This bar closes the infeed end of a palletizing robot's welded floor frame. Datum: the middle of its length, at floor level.

Four mild steel tubes, 100 by 100 by 5 mm, butt against its inner face, centred 365 and 740 mm to each side. The outer pair's outer sides, at 790, are the frame's edge, and the bar ends there. A 5 mm cover plate lies on the bar 100 mm above the floor and reaches 100 mm out from the inner face. Two countersunk M5 by 10 screws hold the plate, 390 to each side and 50 out.

On a poor floor the bar may bear on its two ends only; allow 5 kN of the station's weight on it, coming in through the tubes at 365. Trucks knock it, and hands reach its ends. We need 200 a year.

The worst case is the bar as a bridge: half the load on each inner tube, 425 mm from the end, gives 2,500 × 425 = 1.06 kN m. A square tube of 100 by 100 by 5 mm in S235 has a section modulus of about 55,000 mm³, so it sees 19 MPa, perhaps three times that at a screw hole. It also matches the neighbours' height and wall for welding.

It is stock tube sawn square to 1,580 mm, flush with the outer tubes. The 5 mm wall gives the two M5 threads a full diameter of engagement, so no nuts are needed where no one can reach.

The ends stay open. Air escapes there during welding, so the bar needs no vent hole. Their edges, inside and out, are broken by 0.3 mm because hands meet them.

CAD program (CadQuery, mm):

```python
"""Outer crossbar, along x. The origin is on the tube's axis, at the middle of its length: 50 above the floor."""

import cadquery as cq

TUBE, TUBE_WALL, TUBE_R = 100, 5, 7  # square hollow section, EN 10219
SLEEVE_X = (-360, 200)  # fork pockets
BASE_X0 = -1005
BASE_X1 = 870
SPINE_W, CROSS_W = 830, 1580
RAIL_Y = (SPINE_W - TUBE) / 2
DECK_SCREWS = [(x, side * y) for x, y in ((BASE_X0 + TUBE / 2, 335), (sum(SLEEVE_X) / 2, RAIL_Y), (BASE_X1 - TUBE / 2, 390)) for side in (-1, 1)]
EDGE_BREAK = 0.3  # ground by hand on the cut edges of both open ends


def rounded_bar(length, width, height, radius):
    return cq.Workplane("XY").box(length, width, height).edges("|X").fillet(radius)


length = CROSS_W
screws = [y for x, y in DECK_SCREWS[-2:]]

bore = TUBE - 2 * TUBE_WALL
tube = rounded_bar(length, TUBE, TUBE, TUBE_R).cut(rounded_bar(length, bore, bore, TUBE_R - TUBE_WALL))

# its ends stay open, and a hand meets them
tube = tube.faces("<X or >X").edges().chamfer(EDGE_BREAK)

tube = (
    tube.faces(">Z")
    .workplane(origin=(0, 0, 0))
    .pushPoints([(x, 0) for x in screws])
    .hole(5, TUBE_WALL)
)

result = tube
```
